- The nut that holds a thruster's propeller on, and fairs the water off behind it.
- Datum: the propeller hub's end face, 12.7 mm across with a 5.2 mm hole.
- A stud, M5 × 0.8 left-hand, stands 7.5 mm out of that face.
- The duct's mouth lies 14.5 mm beyond the face and is 62 mm wide; the nut may reach 25 mm.
- It is tightened to 0.6 N m and undone at the bank, wet, with simple hand tools.
- It must take a 50 N sideways knock on its tip. Fresh water, silt; 500 a year.

A spanner is awkward inside a duct, so this nut is turned by a bar through a 2.8 mm cross hole. The hole sits 15 mm from the base, level with the duct's mouth. A 2.5 mm bar still dips below the lip there, so it must be no longer than about 60 mm. The nose is about 8 mm across at that point, which leaves metal on both sides of the hole.

The body is profiled from 6061 bar, 19.5 mm long, narrowing from a 15.6 mm collar to a 3.4 mm nose radius so that the water closes smoothly behind the hub. The collar covers the hub's whole face and spreads the clamping on the plastic.

The thread is 9 mm deep for a stud of 7.5 mm, so the nut always seats before the stud runs out of thread. The drilled hole ends more than 2 mm short of the cross hole. Polishing and anodising finish it for life in the water.

CAD program (CadQuery, mm):

```python
"""Spinner."""

import math
import cadquery as cq

LEAD_IN = 0.3
STUD_D = 5
SPINNER_D, SPINNER_L, SPINNER_TIP_R, SPINNER_SIDE_R, SPINNER_EDGE_R = 15.6, 19.5, 3.4, 80, 0.5
COLLAR_H, FLANK_D, FLANK_FROM = 1.4, 15, 2.2  # the flank flares into a narrow collar at the base
BAR_HOLE_D, BAR_HOLE_DROP = 2.8, 4.5
SPINNER_TAP_DEPTH, SPINNER_DRILL_DEPTH, STUD_TAP_DRILL, DRILL_POINT = 9, 10.5, 4.2, 140


def point_height(d):
    """Height of the cone that a drill of diameter d leaves."""
    return d / 2 / math.tan(math.radians(DRILL_POINT / 2))


def spinner_outline():
    """From the tip to the collar: the round of the nose and the flank, as (radius, z) arcs with their centres."""
    nose, foot = cq.Vector(0, SPINNER_L - SPINNER_TIP_R), cq.Vector(FLANK_D / 2, FLANK_FROM)
    a, b, span = SPINNER_SIDE_R - SPINNER_TIP_R, SPINNER_SIDE_R, (foot - nose).Length
    angle = math.atan2(foot.y - nose.y, foot.x - nose.x) - math.acos((a * a + span * span - b * b) / (2 * a * span))
    centre = nose + cq.Vector(math.cos(angle), math.sin(angle)) * a
    high = centre + (nose - centre).normalized() * SPINNER_SIDE_R
    return [(cq.Vector(0, SPINNER_L), high, nose), (high, foot, centre)]


section = cq.Workplane("XZ").moveTo(0, SPINNER_L)
for start, end, centre in spinner_outline():
    middle = centre + ((start + end) * 0.5 - centre).normalized() * (start - centre).Length
    section = section.threePointArc(middle, end)

spinner = (
    section
    .lineTo(SPINNER_D / 2, COLLAR_H)
    .lineTo(SPINNER_D / 2, 0)
    .lineTo(STUD_D / 2 + LEAD_IN, 0)
    .lineTo(STUD_D / 2, LEAD_IN)
    .lineTo(STUD_D / 2, SPINNER_TAP_DEPTH)
    .lineTo(STUD_TAP_DRILL / 2, SPINNER_TAP_DEPTH)
    .lineTo(STUD_TAP_DRILL / 2, SPINNER_DRILL_DEPTH)
    .lineTo(0, SPINNER_DRILL_DEPTH + point_height(STUD_TAP_DRILL))
    .close()
    .revolve(360, (0, 0, 0), (0, 1, 0))
    .faces("<Z")
    .edges(cq.selectors.RadiusNthSelector(-1))
    .fillet(SPINNER_EDGE_R)
)

# Cross hole for the tightening bar
bar_hole = (
    cq.Workplane("YZ", origin=(0, 0, SPINNER_L - BAR_HOLE_DROP))
    .circle(BAR_HOLE_D / 2)
    .extrude(SPINNER_D / 2, both=True)
)

result = spinner.cut(bar_hole)
```
